- Takes a drone's slung cargo and passes it to two cross tubes under the battery box.
- Datum: midway between the tubes, at their axes' height; y fore and aft, z up.
- Cross tubes: 22 mm, level along x, at y = ±95. The beam is slid onto them from their ends.
- Box floor: underside at z = 15, to rest on the beam. Two screw heads of 7.6 mm hang below it at (-15, -22) and (15, 22).
- Tie rods run below the tubes, their tops at z = -30.
- Cargo eye: M8 to DIN 580, thread 13 mm long, collar 20 mm across, pointing down at x = y = 0.
- Cargo pulls with 350 N and may jerk to three times that.
- Rain and mud. 60 a year.

A jerk of 1,050 N in the middle of a 190 mm span bends the beam with 50 N m, which is little for a bar this deep. The eye and the screw heads settle the width: 20 mm matches the eye's collar, leaves 6 mm beside the M8 thread and clears each head by about 1 mm.

The bar is 30 mm high, so its top meets the box floor and its underside stays 15 mm above the tie rods. It is 270 mm long, with 22.1 mm bores that slide onto the tubes and are bonded there. Two slots, 62 x 16 mm, lighten it between eye and tubes. The middle stays solid for the thread, which is 16 mm deep for the eye's 13.

It is milled from flat 6061 bar, with 10 mm bevels on the lower end corners, and anodised against mud and rain.

The model, in OpenSCAD:

```openscad
// Cargo beam.

$fn = 96;

LEAD_IN = 0.5;
PLAY = 0.1;  // of a cross tube in its bore, on the diameter
PITCH = [[3, 0.5], [4, 0.7], [5, 0.8], [6, 1], [8, 1.25]];  // ISO 261 coarse
CARGO_THREAD = 16;
LEG_D = 22;
LEG_Y = 95;
CROSS_Z = -256;
BOX_BOTTOM = -241;
BEARER_L = 270;
BEAM_T = 20;
BEARER_H = 2 * (BOX_BOTTOM - CROSS_Z);
BEARER_WINDOW = [62, 16];
BEARER_WINDOW_Y = 45;
EPS = 0.01;  // overlap of a cutter with the face it opens

// The solid of revolution of [diameter, z] points about z.
module turned(profile) {
    rotate_extrude()
        polygon([for (p = profile) [p[0] / 2, p[1]]]);
}

function tap_drill(m) = round(10 * (m - lookup(m, PITCH) + 0.01)) / 10;

// A blind thread down from z = 0, drilled three pitches deeper.
module tapped(m, depth) {
    core = tap_drill(m);
    deep = depth + 3 * lookup(m, PITCH);
    turned([[0, EPS], [m, EPS], [m, -depth], [core, -depth], [core, -deep], [0, -deep - 0.3 * core]]);
}

// A flat-bottomed bore down from z = 0, with its lead-in.
module bore(d, depth, lead = LEAD_IN) {
    turned([[0, EPS], [d + 2 * lead, EPS], [d + 2 * lead, 0], [d, -lead], [d, -depth], [0, -depth]]);
}

module slot(size) {
    hull()
        for (side = [-1, 1])
            translate([side * (size[0] - size[1]) / 2, 0])
                circle(d = size[1]);
}

module bearer_profile() {
    l = BEARER_L / 2;
    h = BEARER_H / 2;
    c = BEARER_H / 3;
    difference() {
        polygon([[-l + c, -h], [l - c, -h], [l, -h + c], [l, h], [-l, h], [-l, -h + c]]);
        for (y = [-BEARER_WINDOW_Y, BEARER_WINDOW_Y])
            translate([y, 0])
                slot(BEARER_WINDOW);
    }
}

// A bar on both cross tubes, which lie along x.
module bearer(thick) {
    difference() {
        rotate([90, 0, 90])
            linear_extrude(height = thick, center = true)
                bearer_profile();
        for (y = [-LEG_Y, LEG_Y])
            translate([thick / 2, y, 0])
                rotate([0, 90, 0])
                    bore(LEG_D + PLAY, thick + EPS);
    }
}

module beam() {
    difference() {
        bearer(BEAM_T);
        translate([0, 0, -BEARER_H / 2])
            rotate([180, 0, 0])
                tapped(8, CARGO_THREAD);  // for an eye bolt DIN 580 M8
    }
}

beam();
```
